If a robot's controller fails, this part must halt its turning upper body, and it may be spoiled in doing so. It stands upright in an iron casting, in a bore 25 mm across and 36 mm deep with a floor, 178 mm from the turning axis. An 8 mm hole through the floor lets the pin be driven out from below. A 28 mm wide tab on the turning body strikes it 22 mm above the casting's face, and that body's underside passes 35 mm above the same face. Only at mid-turn does an opening in that body, 90 mm wide and behind a screwed cover, lie over the pin and leave 93 mm above the face. A bought polyurethane sleeve, 30 mm outside and 33 mm long, goes over the exposed length. The part must hold 6.7 kN, the drive's peak, without bending, and take an estimated 450 J from a full-speed strike without breaking the casting. A fitter must be able to replace it.

The pin works as a fuse, so it is turned from soft S355, which bends a long way before it breaks. The shank is 24.96 mm, a slip fit for retaining compound, and tapers over its last 3 mm into a 20 mm neck.

Under the drive's peak the neck sees 6,700 × 22 / 785 = 188 MPa, well below yield. In a strike it yields at 345 × 20³ / 6 = 460 N·m, since S355 bar over 16 mm thick is rated at 345 MPa, so 450 J bends it by about 0.98 rad, or 56°, before hardening helps. A 16 mm neck would have to fold past 100° and could let the tab by. A plain 25 mm pin would yield at nearly twice the moment and load the casting accordingly. The neck stands 33 mm out, 2 mm short of the body that passes over it. The pin must rise 36 mm to leave its bore, so it is replaced at mid-turn, through the opening. How far it really bends must be tested.

CAD program (CadQuery, mm):

```python
"""J1 stop pin, drawn upward from its foot on the bore's floor; the casting's face is at z = 36."""

import cadquery as cq

FIT = 0.04  # what comes off a spigot or shaft that slips into its seat

# the length in the casting; the neck's diameter and length
STOPS = {"J1": (36, 20, 33), "J2": (36, 20, 33), "J3": (44, 16, 32)}
STOP_D = 25
STOP_TAPER = 3


def turned(outside):
    points = [(0, outside[0][1]), *outside, (0, outside[-1][1])]
    return cq.Workplane("XZ").polyline(points).close().revolve(360, (0, 0, 0), (0, 1, 0))


def stop_profile(joint):
    """The shank slips into its seat, in retaining compound, and tapers into the neck."""
    foot, neck, out = STOPS[joint]
    r = (STOP_D - FIT) / 2
    return [(r - 0.6, 0), (r, 0.6), (r, foot - STOP_TAPER), (neck / 2, foot), (neck / 2, foot + out - 1), (neck / 2 - 1, foot + out)]


joint = "J1"

result = turned(stop_profile(joint))
```
